A neon lamp behind a fuse disconnector's front lights up when the fuse has blown, and this part makes it visible as a red sign. It closes an opening in a plastic carrier, where it must go in from the front by hand and stay for good.

The opening is 12.45 mm wide and 4.85 mm high with round ends. Measured from its floor, the carrier's face slopes: it stands 2 mm forward at mid-height and leans forward toward the top by 23 degrees from upright. The lamp's surface lies 4 mm behind the floor; the lamp and its resistor reach up to 3.4 mm to each side of the middle.

A slot 2.6 mm high, reaching 5.6 mm to each side of the middle, leads back through the floor. Behind each end of it is a window of the same height in the carrier's side wall, from 4.8 to 6.8 mm behind the floor. Fingers touch the outside, and 500 V is near. The device sells 300,000 a year.

Clear colour, toughness and flame resistance together point to red PC, injection-moulded in one piece with its own fastening.

The body is a rounded slab of 12.2 x 4.6 mm, which leaves 0.12 mm all round. Its front is cut to the carrier's slope, so it lies flush when pushed home.

Two legs run back through the ends of the slot. Each is 2.2 mm high and 1.05 mm thick, and its barb stands out 0.5 mm, 5 mm behind the floor, where it springs into the window. To pass, the barb must give way by 0.4 mm. The strain at the root is about 1.5 x 1.05 x 0.4 / 5² = 2.5 %, which PC takes once if the root is rounded: the leg's outside is stretched, and PC cracks from notches. In the slot a radius would have only 0.1 mm there. So the slab's back is cut 0.3 mm deeper outside, above and below each leg, and the corner is rounded by 0.3 mm in front of the floor. On the leg's inner side, which is pressed together, the corner stays sharp. Between the legs the slab still rests on the floor. The barb's back is square, so the lens cannot be pulled out from the front. It stands 0.2 mm behind the window's front edge, so the lens can slide forward by that much and then offers a fingernail a slight edge. The legs stand 8.9 mm apart and leave the lamp's light free.

CAD program (OpenSCAD, mm):

```openscad
// Lens. X points forward, Y up and Z across.
// The opening's floor lies at X = 52.6, its middle at Y = -5.1, Z = 0.

$fn = 96;

PLAY = 0.2;
SIDE = 8.75;
FACE_TOP = [55.8, -2.2];
FACE_FOOT = [52.2, -10.7];
LENS_Y = -5.1;
LENS_L = 12.2;
LENS_H = 4.6;
BAY = 5.7;
LENS_SEAT = 52.6;
LENS_LEG = 2.2;
LENS_BARB = 47.6;
ROOT_R = 0.3;

root = LENS_SEAT + 0.5;
tip = LENS_BARB - 1.5;
outer = BAY - PLAY;
inner = BAY - 1.25;
leg = [
    [root, inner],
    [root, outer],
    [LENS_BARB, outer],
    [LENS_BARB, outer + 0.5],
    [LENS_BARB - 0.4, outer + 0.5],
    [tip, outer],
    [tip, inner]
];

module slot(length, height) {
    hull()
        for (side = [-1, 1])
            translate([0, side * (length - height) / 2])
                circle(d = height);
}

module snap_leg() {
    translate([0, LENS_Y, 0])
        rotate([90, 0, 0])
            linear_extrude(LENS_LEG, center = true)
                polygon(leg);
}

// Cuts the slab's back deeper round a leg and rounds the stretched corners of its root
module root_relief() {
    // outside the leg
    translate([0, LENS_Y, 0])
        rotate([90, 0, 0])
            linear_extrude(LENS_H + 1, center = true)
                translate([LENS_SEAT, outer + LENS_H / 2])
                    slot(LENS_H, 2 * ROOT_R);
    // above and below it
    for (side = [-1, 1])
        translate([LENS_SEAT, LENS_Y + side * (LENS_LEG + LENS_H) / 2, inner])
            linear_extrude(LENS_H)
                slot(LENS_H, 2 * ROOT_R);
}

module lens() {
    difference() {
        translate([LENS_SEAT, LENS_Y, 0])
            rotate([90, 0, 90])
                linear_extrude(FACE_TOP[0] - LENS_SEAT)
                    slot(LENS_L, LENS_H);
        linear_extrude(2 * SIDE, center = true)
            polygon([FACE_FOOT, [FACE_TOP[0] + 1, FACE_FOOT[1]], FACE_TOP]);
        root_relief();
        mirror([0, 0, 1]) root_relief();
    }

    // snap legs
    snap_leg();
    mirror([0, 0, 1]) snap_leg();
}

lens();
```
